Plastic covers stand round the edge of a steel floor plate, and small blocks inside them give the screws from beneath something to hold. Each block stands on the plate, over an M4 screw that comes up 6 mm above its top face, and meets a PC-ABS wall whose inner face is 10.1 mm from the screw's axis at plate level and leans inward over the block, by 4.4 degrees at some places and 5.1 degrees at others. If someone wrongly lifts the machine by its covers, one block may take 100 N; the covers come off for service, and 1,050 blocks are needed a year.

One block should suit both walls, so its face leans by 4.75 degrees, midway between them. Over its 15 mm height the error is about 0.1 mm, which the adhesive fills.

ABS bonds well to a PC-ABS cover. The face is 20 x 15 mm, so 100 N shears the bond with 0.33 MPa. Moulding the blocks into the cover would put thick lumps behind a visible wall and risk sink marks.

For repeated service the thread is a brass M4 insert in a 5.6 mm hole. The hole is 8.5 mm deep, so the screw's 6 mm never bottoms. At least 4 mm of plastic surrounds it.

The section is constant, so bar is sawn to it, cut into 20 mm lengths and drilled in a jig.

The model, in CadQuery:

```python
"""Leaning lug."""

from math import radians, tan
import cadquery as cq

LUG_W, LUG_H, LUG_REACH, LUG_TAIL, LUG_LEAN = 20, 15, 10, 7, 4.75
INSERT_D = 5.6
INSERT_HOLE = 8.5

drill = (
    cq.Workplane("XZ")
    .polyline([(0, 0), (INSERT_D / 2, 0), (INSERT_D / 2, INSERT_HOLE), (0, INSERT_HOLE + 0.3 * INSERT_D)])
    .close()
    .revolve(360, (0, 0), (0, 1))
)

result = (
    cq.Workplane("YZ")
    .polyline([(-LUG_TAIL, 0), (LUG_REACH, 0), (LUG_REACH - LUG_H * tan(radians(LUG_LEAN)), LUG_H), (-LUG_TAIL, LUG_H)])
    .close()
    .extrude(LUG_W / 2, both=True)
    .cut(drill)
)
```
